- Closes the motor room at a painting robot's elbow against solvent vapour.
- Datum: motor axis and the arm's flat joint face. The face is bounded by arcs of radius 143 mm about the axis and 74 mm about x = -176, joined by tangents.
- Ten M6 threads: on radius 130 at ±26°, ±76° and ±122°; at (-152, ±70) and (-220, ±42).
- A gasket 1.2 mm thick lies between.
- The motor stands out of the face: 130 mm wide up to 76 mm, 100 across up to 114, 84 across up to 142.
- Its plugs point to -x, at 23 and 128 mm height. Their cables come through a window at x = -210 to -168.
- Inside pressure up to 10 kPa; overspray outside, so it should wipe clean.
- Comes off for every motor change.
- 300 a year.

The cap follows the motor: a rim 62 mm high over the whole joint face, then a hood that narrows from radius 108 to 62 mm at a height of 150. Toward -x the hood is drawn out, to give the upper plug and its cable room. With a 6 mm wall the ceiling lies at 144 mm, and with the gasket it clears the motor's end by 3 mm.

This is a hollow, tapering shape at 300 a year, so it is sand-cast in A356, rim up, and then faced and drilled. The rim has 3° of draft.

The screws would need long bosses or very long shanks to reach through the rim. Instead an open flute leads down the side to each one. The screw clamps only 12 mm of metal, and a straight key reaches it. Pressure is mild: 0.01 MPa on about 82,000 mm² is 820 N, or 82 N a screw.

CAD program (FreeCAD, mm):

```python
"""Elbow cap. z = 0 is its foot, which the gasket holds 1.2 mm off the arm's joint face; +z points away from the arm."""

import math

import FreeCAD as App
import Part
from FreeCAD import Vector

DRAFT = 1.2
SPOT_FACE = 2
CLEARANCE = {3: 3.4, 4: 4.5, 5: 5.5, 6: 6.6, 8: 9, 10: 11, 12: 13.5}


def cos(a):
    return math.cos(math.radians(a))


def sin(a):
    return math.sin(math.radians(a))


def tan(a):
    return math.tan(math.radians(a))


def polar(r, a):
    return r * cos(a), r * sin(a)


class Belt(list):
    """Circles (x, y, r), anticlockwise, with a taut band round them as the figure's outline."""


COVER_WALL = 6
CAP_PLAN = Belt([(0, 0, 143), (-176, 0, 74)])
CAP_HOOD = [(56, Belt([(0, 0, 108), (-170, 0, 44)])), (150, Belt([(0, 0, 62), (-50, 0, 44)]))]
CAP_HIGH = 62
SCREW_D = 6
SCREW_GRIP = 12
SCREW_SINK = 13
SCREW_POINTS = [*(polar(130, a) for a in (-122, -76, -26, 26, 76, 122)), (-152, 70), (-152, -70), (-220, 42), (-220, -42)]


def outline(figure, z=0.0, inset=0.0):
    """The wire of a Belt at height z, moved inward by inset."""
    normals = [math.degrees(math.atan2(b[1] - a[1], b[0] - a[0]) - math.acos((a[2] - b[2]) / math.dist(a[:2], b[:2]))) for a, b in zip(figure, figure[1:] + figure[:1])]
    bends = []
    for k, (x, y, r) in enumerate(figure):
        sweep = (normals[k] - normals[k - 1]) % 360
        bends.append([Vector(x, y, z) + Vector(*polar(r - inset, normals[k - 1] + sweep * f), 0) for f in (0, 0.5, 1)])
    edges = []
    for bend, following in zip(bends, bends[1:] + bends[:1]):
        edges.append(Part.Arc(*bend).toShape())
        edges.append(Part.LineSegment(bend[-1], following[0]).toShape())
    return Part.Wire(edges)


def drafted(figure, z0, z1, inset=0, edge=0, draft=DRAFT):
    """A solid that narrows from z0 to z1, where its edge may be rounded."""
    solid = Part.makeLoft([outline(figure, z0, inset), outline(figure, z1, inset + abs(z1 - z0) * tan(draft))], True, True)
    if edge:
        pick = max if z1 > z0 else min
        end = pick(solid.Faces, key=lambda f: f.CenterOfMass.z)
        solid = solid.makeFillet(edge, end.Edges)
    return solid


def drill(d, z0, z1, points):
    return [Part.makeCylinder(d / 2, z1 - z0, Vector(x, y, z0)) for x, y in points]


def clear(shape, sunk):
    """Clearance holes above a joint face, with their spot faces."""
    for hole in drill(CLEARANCE[SCREW_D], -1, SCREW_GRIP + 1, SCREW_POINTS):
        shape = shape.cut(hole)
    for hole in drill(SCREW_SINK, SCREW_GRIP, SCREW_GRIP + sunk, SCREW_POINTS):
        shape = shape.cut(hole)
    return shape


def flutes(shape, figure, r, high, wall):
    """Cuts the channels that lead down a cover's side to its screws; with a wall, the ribs that they make in its room."""
    rim, floor = outline(figure), 0 if wall else SCREW_GRIP + SPOT_FACE
    for x, y in SCREW_POINTS:
        point = Vector(x, y, 0)
        nearest = rim.distToShape(Part.Vertex(point))[1][0][0]
        out = point + (nearest - point).normalize() * 30
        channel = Belt([(x, y, r + wall), (out.x, out.y, r + wall + 5)])
        shape = shape.cut(drafted(channel, high, floor, inset=(floor - high) * tan(DRAFT), edge=0 if wall else 2))
    return shape


def elbow_cap_body(wall):
    """The cap's outside, or with a wall its room."""
    hood = Part.makeLoft([outline(plan, z - wall, 0.8 * wall) for z, plan in CAP_HOOD], True, True)
    top = max(hood.Faces, key=lambda f: f.CenterOfMass.z)
    hood = hood.makeFillet(10 - wall, top.Edges)
    base = drafted(CAP_PLAN, 0, CAP_HIGH - wall, inset=wall, edge=14 - wall, draft=3)
    body = hood.fuse(base).removeSplitter()
    return flutes(body, CAP_PLAN, 9, CAP_HIGH + 1, wall)


def make_elbow_cap():
    cover = elbow_cap_body(0).cut(elbow_cap_body(COVER_WALL))
    return clear(cover, sunk=SPOT_FACE + 1)


result = make_elbow_cap()
Part.show(result)
```
